Design the front and side skin of a robot's lift column, 150 a year, white, for indoor use where people can touch it.

Datum: floor level and the column's middle plane, with depths measured from the front face. The front is 240 mm wide; bevels lead to sides 295 mm apart, 50 mm further back, which end at 198 mm. The deck below is at 340 mm. A cap closes the top. Its underside is 1,727 mm high at the front, rises 1 in 4 toward the rear, and drops 35 mm from the front's edges to the sides.

Two steel plates, at x = 81 to 89 mm on both sides, pass through the front and travel with the torso. Just above the plate on the robot's left (+x), the torso's cables pass through too, at x = 82.5 to 93 mm. Their plug, 16 mm thick, must go through the same opening. The torso's waist, just ahead of the front, covers heights from 564 to 1,632 mm at its extremes, and buffers may give another 9 mm. Leave 25 mm for a finger beyond it. The strip between the plates is stiffened separately.

One sheet, 2 mm thick, makes front, bevels and sides, so there is no joint on the visible faces. 5052 aluminium bends well at an inside radius of 6 mm. The four bends go from the edges inward, so that the formed sides stay clear of the tool.

The two slots are 19 mm wide and centred at x = ±86.5. This leaves 4 mm inside each moving plate and 7 mm outside. The cables keep 3 mm or more from the slot's edges, and their plug passes with 3 mm to spare. The slots run from 530 to 1,678 mm. At the bottom the waist stops 34 mm above the slot's end, and 25 mm with the buffer squeezed, which is the finger's room.

The lower edge stands 0.5 mm above the deck. The upper edge is cut in the flat to follow the cap's slopes, at least 1 mm below it. There are no screw holes in the visible faces; fixings can be bonded inside. Powder coat covers the cut edges.

The part in build123d (millimetres):

```python
"""Column front cover. The origin lies at floor level in the column's middle plane, 70 ahead of the front face; y points to the rear and z up."""

import functools
import math
from dataclasses import dataclass
from build123d import *

COLUMN_W, COLUMN_FLAT, COLUMN_FRONT, COLUMN_BACK, COLUMN_BEVEL = 295, 240, 70, 270, 50
ROOF_FRONT = 1730
ROOF_BACK = 1780
ROOF_DROP = 35
ROOF_T = 3
SLOT_X, SLOT_W, SLOT_LOW, SLOT_TOP = 86.5, 19, 530, 1678
SHEET_T = 2
COVER_R = 6
DECK_Z = 328
DECK_T = 12
UP = (0, 0, 1)


def polar(r, degrees, z=0):
    return r * math.cos(math.radians(degrees)), r * math.sin(math.radians(degrees)), z


def spun(outline):
    """The solid of an (r, z) outline about z."""
    return Solid.revolve(Face(Wire.make_polygon([(r, 0, z) for r, z in outline])), 360, Axis.Z)


def tube(outer, inner, z0, z1, edge=0):
    """The outline of a ring between two diameters, with its edges broken."""
    a, b = inner / 2, outer / 2
    if not edge:
        return [(a, z0), (b, z0), (b, z1), (a, z1)]
    return [(a, z0 + edge), (a + edge, z0), (b - edge, z0), (b, z0 + edge), (b, z1 - edge), (b - edge, z1), (a + edge, z1), (a, z1 - edge)]


def drill(holes):
    """Cuts holes in the part that is being built; a blind one ends in the drill's point."""
    tools = []
    for h in holes:
        r, core = h.d / 2, h.drill_d / 2
        mouth = [(h.sink / 2, -0.3), (h.sink / 2, 0), (r, h.sink / 2 - r)] if h.sink else [(r, -0.3)]
        if h.recess:
            mouth = [(h.recess[0] / 2, -0.3), (h.recess[0] / 2, h.recess[1]), (r, h.recess[1])]
        below = [(core, h.depth), (core, h.drill_depth)] * (h.kind != "drill") + [(0, h.drill_depth + h.point)]
        end = [(r, h.depth), *below] if h.blind else [(r, h.depth + 0.5), (0, h.depth + 0.5)]
        tools.append(Plane(h.at, z_dir=h.along) * spun([(0, -0.3), *mouth, *end]))
    add(tools, mode=Mode.SUBTRACT)


@dataclass(frozen=True)
class Fold:
    """An upright sheet that is bent along a plan: the corners of its outer face, turning left, and the inside radius at each.
    Its flat is drawn with x along the sheet and y as the height."""
    path: tuple
    radii: tuple
    t: float = SHEET_T

    @functools.cached_property
    def layout(self):
        """The flat legs (start, direction, length, place in the flat) and the bends (centre, radius, degrees, k, place in the flat, allowance)."""
        points = [Vector(p) for p in self.path]
        ways = [(b - a).normalized() for a, b in zip(points, points[1:])]
        angles = [a.get_angle(b) for a, b in zip(ways, ways[1:])]
        backs = [0, *((r + self.t) * math.tan(math.radians(a) / 2) for r, a in zip(self.radii, angles)), 0]
        legs, bends, s = [], [], 0
        for k, way in enumerate(ways):
            start, length = points[k] + way * backs[k], (points[k + 1] - points[k]).length - backs[k] - backs[k + 1]
            legs.append((start, way, length, s))
            s += length
            if k < len(angles):
                r = self.radii[k]
                factor = 0.38 if r <= self.t else 0.43 if r <= 3 * self.t else 0.5
                bends.append((start + way * length + Vector(-way.Y, way.X) * (r + self.t), r, angles[k], factor, s, math.radians(angles[k]) * (r + factor * self.t)))
                s += bends[-1][-1]
        return legs, bends

    length = property(lambda f: sum(f.layout[0][-1][2:]))

    def along(self, leg, x, y):
        """Where a point of the plan lies in the flat."""
        start, way, _, s = self.layout[0][leg]
        return s + (Vector(x, y) - start).dot(way)

    def plane(self, leg):
        """The flat's place when that leg lies in it; its z points outward from the inner face."""
        start, way, _, s = self.layout[0][leg]
        out = Vector(way.Y, -way.X)
        return Plane(start - way * s - out * self.t, x_dir=way, z_dir=out)


DECK_TOP = DECK_Z + DECK_T
COVER_BACK = COLUMN_BACK - SHEET_T
COVER = Fold(((-COLUMN_W / 2, COVER_BACK), (-COLUMN_W / 2, COLUMN_FRONT + COLUMN_BEVEL), (-COLUMN_FLAT / 2, COLUMN_FRONT), (COLUMN_FLAT / 2, COLUMN_FRONT),
              (COLUMN_W / 2, COLUMN_FRONT + COLUMN_BEVEL), (COLUMN_W / 2, COVER_BACK)), (COVER_R,) * 4)


def roof(x, y):
    """The height of the column's top: it rises toward the back, and falls off at both sides."""
    return (ROOF_FRONT + (ROOF_BACK - ROOF_FRONT) * (y - COLUMN_FRONT) / (COLUMN_BACK - COLUMN_FRONT)
            - ROOF_DROP * max(abs(x) - COLUMN_FLAT / 2, 0) / (COLUMN_W / 2 - COLUMN_FLAT / 2))


def front_cover_flat():
    legs = COVER.layout[0]
    low = [min(roof(*COVER.path[k]), roof(p.X, p.Y), roof(q.X, q.Y)) - ROOF_T - 1 for k, (p, q) in enumerate(((a[0] + a[1] * a[2], b[0]) for a, b in zip(legs, legs[1:])), 1)]
    back = roof(*COVER.path[0]) - ROOF_T - 1
    top = [(s + t * length, z) for (_, _, length, s), pair in zip(legs, zip([back, *low], [*low, back])) for t, z in zip((0, 1), pair)]
    with BuildSketch() as flat:
        Polygon((0, DECK_TOP + 0.5), (COVER.length, DECK_TOP + 0.5), *top[::-1], align=None)
        with Locations(*((COVER.along(2, x, COLUMN_FRONT), (SLOT_LOW + SLOT_TOP) / 2) for x in (-SLOT_X, SLOT_X))):
            Rectangle(SLOT_W, SLOT_TOP - SLOT_LOW, mode=Mode.SUBTRACT)
    return flat.sketch


fold = COVER
flat = front_cover_flat()
holes = ()

(legs, bends), face = fold.layout, flat.face()

def strip(s, length):
    return (face & Pos(s + length / 2, 0) * Face.make_rect(length, 4000)).faces()
with BuildPart() as sheet:
    add([Solid.extrude(fold.plane(k) * f, fold.plane(k).z_dir * fold.t) for k, (_, _, length, s) in enumerate(legs) for f in strip(s, length)])
    for k, (centre, r, angle, _, s, allowance) in enumerate(bends):
        zone = strip(s, allowance)[0]
        box, axis = zone.bounding_box(), Plane(centre, x_dir=fold.plane(k).z_dir, z_dir=UP)
        add(axis * Solid.revolve(Face(Wire.make_polygon([(a, 0, z) for a, z in tube(2 * (r + fold.t), 2 * r, box.min.Y, box.max.Y)])), angle, Axis.Z))
        for window in zone.inner_wires():
            rim = [(angle * (p.X - s) / allowance, p.Y) for p in (window @ (i / 48) for i in range(48))]
            middle = sum(a for a, _ in rim) / len(rim)
            ends = [Wire([Edge.make_spline([polar(d / math.cos(math.radians(a - middle)), a, z) for a, z in rim], periodic=True, parameters=list(range(49)))]) for d in (r - 10, r + 10)]
            add(axis * Solid.make_loft(ends, True), mode=Mode.SUBTRACT)
    if holes:
        drill(holes)

result = sheet.part
```
